Design the ledge that slides under the long rim of a plastic crate and carries half a stack. Two go into each gripper, 40 a year.

It is screwed to a vertical steel wall, 426 mm long, with M6 threads at ±55 and ±165 mm from the wall's middle, 32 mm above the arm's underside. Nothing may hang below that underside, because the arm rests on the floor. The crate's rim lies only 12 mm above the floor. When gripped, the rim's edge is 20 mm from the wall and the crate's foot 40 mm. A strip on the wall begins 70 mm above the underside.

The load is 570 N, centred 98 mm ahead of the wall's middle, and twice that when a sideways jolt throws the stack onto one ledge. The ledge enters along the crate from either end. It is wet-wiped every day and rubbed by crates.

The 12 mm gap under the rim decides the thickness. An angle of 4 mm stainless sheet leaves 8 mm for uneven floors, and one bend makes it.

The lower leg reaches 35 mm from the wall. That puts 15 mm under the rim and stays 5 mm off the crate's foot. The upright is 45 mm high and takes four 6.6 mm holes on the wall's threads.

The ledge is 400 mm long. With the load 98 mm off its middle, it bears on 3 x (200 - 98) = 306 mm, with a peak of 3.7 N/mm. At the tip, 31 mm from the upright, that bends the 4 mm leg to about 43 MPa, and a jolt to twice that, which stainless 304 bears.

The lower leg's corners have a 12 mm radius, so that the ledge finds its way under a crate that stands askew. Both ends are alike, so one piece serves left and right.

The part in build123d (millimetres):

```python
"""Ledge.

x runs along the wall from its middle, y points up from the arm's mid-height, 55 above its underside, and z points out from the wall's face.
"""

from build123d import *

ARM_H = 110
LEDGE_L, LEDGE_H, LEDGE_W, LEDGE_T, LEDGE_R = 400, 45, 35, 4, 5
LEDGE_SCREW_PITCH, LEDGE_SCREW_Z = 110, -23
LEDGE_SCREWS = [(k * LEDGE_SCREW_PITCH, LEDGE_SCREW_Z) for k in (-1.5, -0.5, 0.5, 1.5)]
CLEARANCE = {3: 3.4, 4: 4.5, 5: 5.5, 6: 6.6, 8: 9, 10: 11, 12: 13.5, 16: 17.5}
Z = Vector(0, 0, 1)
BELOW = (Align.CENTER, Align.CENTER, Align.MAX)


def facing(at, way, x=None):
    """A place whose z points along way."""
    return Location(Plane(origin=at, x_dir=x, z_dir=way))


def places(points, way):
    return [facing(p, way) for p in points]


def holes(points, way, d, depth, lead=0.0):
    """Plain holes into the face that looks along way, with a 45 degree lead-in or countersink."""
    with Locations(*places(points, way)):
        Cylinder(d / 2, depth, align=BELOW, mode=Mode.SUBTRACT)
        if lead:
            Cone(d / 2, d / 2 + lead, lead, align=BELOW, mode=Mode.SUBTRACT)


def bent_section(path, t, r):
    """The section of bent sheet whose middle follows path; r is the inside radius."""
    with BuildSketch() as section:
        with BuildLine():
            FilletPolyline(*path, radius=r + t / 2)
        trace(line_width=t)
    return section.sketch


def on(points, z):
    return [(x, y, z) for x, y in points]


low, half = (LEDGE_T - ARM_H) / 2, LEDGE_L / 2
with BuildPart() as ledge:
    with BuildSketch(Plane.YZ):
        add(bent_section([(LEDGE_H - ARM_H / 2, LEDGE_T / 2), (low, LEDGE_T / 2), (low, LEDGE_W)], LEDGE_T, LEDGE_R))
    extrude(amount=half, both=True)
    fillet(ledge.edges().filter_by(Axis.Y).group_by(Axis.Z)[-1], 12)  # they lead the ledge in under the crate
    fillet(ledge.edges().filter_by(Axis.Z).group_by(Axis.Y)[-1], 5)
    holes(on(LEDGE_SCREWS, LEDGE_T), Z, CLEARANCE[6], LEDGE_T)

result = ledge.part
```
